The signal plug of a servo motor needs a socket housing on the plastic encoder cover. Heights count outward from the cover's flat seat, which is 21 mm along the motor and 27.2 mm across.

Plug side: nine 1 mm pins on a 2.5 mm grid, tips at 8.8 mm. The plug enters an opening 11.7 x 17.2 mm, keyed by a 1.4 mm wide rib on one long side. Its two M2 screws go into bought inserts, 3 mm across and 2 long, at (3.2, 6.2) and (-3.2, -6.2). Until the plug is on, a soft cap of 15.5 x 21 x 7.5 mm with 1 mm walls grips the wall round the opening by 0.2 mm a side.

Cover side: two 2.2 mm tapping screws at (-3.2, 6.2) and (3.2, -6.2), and a 15 x 11.6 mm wire pocket with two corners filled by the screw bosses.

The pins come crimped on their wires with a 2 mm shoulder, 7.8 mm below the tip. Unplugging must not pull them out. Water must not pass: IP65. It carries 5 V at up to 95 °C. 100,000 a year.

Glass-filled, flame-retardant PBT keeps its size at 95 °C and moulds in a two-plate tool, parted at the seat face.

The pins go in from behind through 1.1 mm holes. Their shoulders stop 1 mm above the seat, under 3.3 mm of plastic, so unplugging pulls them against solid material. A room 7.8 mm square behind them takes one pour of epoxy, which seals all nine and holds them when the plug is pushed on. The room cuts through the spigot beside both screw bosses, so the epoxy may stand no higher than the seat: 1 mm deep, which still covers the 0.8 mm thick shoulders.

The base is 21 x 27 x 3.5 mm with a 0.8 mm step. Round the pins stands a shroud 1.1 mm thick and 6.3 mm high, with the key rib inside. A 1.5 mm spigot follows the wire pocket's outline and places the part on the cover.

Screws and inserts take opposite diagonals, so all four fit inside the shroud. The insert holes are blind, which keeps water out. The screw holes go through to the seat, so a bed of adhesive sealant runs all round the wire pocket, between it and the screws, and seals the base to the cover. Two pockets 2 mm wide and 2.3 mm deep under the base's ends even out the wall and limit sink marks. They leave 1.09 mm of plastic beside the screws' counterbores. Pockets 3 mm wide with the same outer edges would leave only 0.09 mm, too thin to fill.

The part in CadQuery (millimetres):

```python
"""Encoder receptacle."""

import cadquery as cq

POCKET = (15, 11.6)
BOSS_D = 4.8  # for the encoder receptacle's screws
ENCODER_BASE = (21, 27, 3.5)
ENCODER_STEP = (18.5, 24, 0.8)
ENCODER_CAP = (15.5, 21, 7.5)
ENCODER_CAP_R = 2.8
CAP_WALL = 1
CAP_GRIP = 0.2
MOULDED_PLAY = 0.25  # on a spigot's or seat's width
SHROUD_WALL = 1.1
PLASTIC_DRAFT = 1
SIGNAL_PITCH = 2.5
SIGNAL_PIN = (1, 7.8)  # across, length from the shoulder
SIGNAL_ROOM = (7.8, 1)  # behind the contacts; one pour of epoxy in it seals all nine and embeds their shoulders: across, deep
PIN_PLAY = 0.1
INSERT_D = 3
INSERT_L = 2
ENCODER_HOLES = (3.2, 6.2)  # on one diagonal the receptacle's screws, on the other the plug's inserts
TAPPING_HOLE = 2.4
TAPPING_SEAT = (4.5, 2.1)  # counterbore
CORED = (16.5, 2, 2.3)  # its width leaves 1.09 beside the screws' counterbores
CORED_PITCH = 21


def level(z):
    return cq.Workplane("XY", origin=(0, 0, z))


SIGNAL_PIN_POINTS = [(i * SIGNAL_PITCH, j * SIGNAL_PITCH) for i in (-1, 0, 1) for j in (-1, 0, 1)]
ENCODER_INSERT_POINTS = [(s * ENCODER_HOLES[0], s * ENCODER_HOLES[1]) for s in (1, -1)]
ENCODER_SCREW_POINTS = [(-x, y) for x, y in ENCODER_INSERT_POINTS]


def rounded_rect(length, width, radius):
    return cq.Sketch().rect(length, width).vertices().fillet(radius).reset()


def rounded(corners):
    """A polygon through (x, y, fillet radius)."""
    points = [(x, y) for x, y, _ in corners]
    sketch = cq.Sketch().polygon(points + points[:1])
    for x, y, radius in corners:
        sketch = sketch.vertices(cq.selectors.NearestToPointSelector((x, y, 0))).fillet(radius).reset()
    return sketch


def pocket(play):
    """The cover's pocket for the harness, between two screw bosses; with play, the receptacle's spigot."""
    x, y, side = POCKET[0] / 2 - play / 2, POCKET[1] / 2 - play / 2, (BOSS_D + play) / 2
    half = [(x, y, 1.5), (side - ENCODER_HOLES[0], y, 0.3), (side - ENCODER_HOLES[0], ENCODER_HOLES[1] - side, 1.5), (-x, ENCODER_HOLES[1] - side, 1)]
    return rounded(half + [(-u, -v, r) for u, v, r in half])


def shroud(cap, radius, z):
    # The wall round a receptacle's contacts, which the cap grips
    length, width = (v - 2 * (CAP_WALL - CAP_GRIP) for v in cap[:2])
    wall = (
        level(z)
        .placeSketch(rounded_rect(length, width, radius - CAP_WALL + CAP_GRIP))
        .extrude(cap[2] - CAP_WALL - 0.2, taper=PLASTIC_DRAFT)
    )
    opening = (
        rounded_rect(length - 2 * SHROUD_WALL, width - 2 * SHROUD_WALL, radius - CAP_WALL - SHROUD_WALL)
        .push([(length / 2 - SHROUD_WALL, 0)])
        .rect(1.6, 1.4, mode="s")  # keys the plug
        .reset()
    )
    return wall.cut(level(z).placeSketch(opening).extrude(cap[2], taper=-PLASTIC_DRAFT / 2))


ENCODER_DECK = ENCODER_BASE[2] + ENCODER_STEP[2]

base = level(0).placeSketch(rounded_rect(*ENCODER_BASE[:2], 2)).extrude(ENCODER_BASE[2], taper=PLASTIC_DRAFT)
step = (
    level(ENCODER_BASE[2])
    .placeSketch(rounded_rect(*ENCODER_STEP[:2], 3))
    .extrude(ENCODER_STEP[2], taper=PLASTIC_DRAFT)
)
body = base.union(step).union(shroud(ENCODER_CAP, ENCODER_CAP_R, ENCODER_DECK))

# Spigot, room behind the contacts, two screws into the cover and the plug's two inserts
spigot = level(0).placeSketch(pocket(MOULDED_PLAY)).extrude(1.5, taper=PLASTIC_DRAFT).mirror("XY")
room = (
    level(-1.5)
    .placeSketch(rounded_rect(SIGNAL_ROOM[0], SIGNAL_ROOM[0], 0.8))
    .extrude(1.5 + SIGNAL_ROOM[1], taper=PLASTIC_DRAFT)
)
body = body.union(spigot).cut(room)

core = level(0).placeSketch(rounded_rect(*CORED[:2], 0.8)).extrude(CORED[2], taper=PLASTIC_DRAFT)
for s in (1, -1):
    body = body.cut(core.translate((0, s * CORED_PITCH / 2, 0)))  # cored to an even wall

result = (
    body.copyWorkplane(level(ENCODER_DECK))
    .pushPoints(ENCODER_SCREW_POINTS)
    .cboreHole(TAPPING_HOLE, *TAPPING_SEAT, depth=ENCODER_DECK)
    .pushPoints(SIGNAL_PIN_POINTS)
    .hole(SIGNAL_PIN[0] + PIN_PLAY)
    .pushPoints(ENCODER_INSERT_POINTS)
    .hole(INSERT_D, INSERT_L + 0.5)
)
```
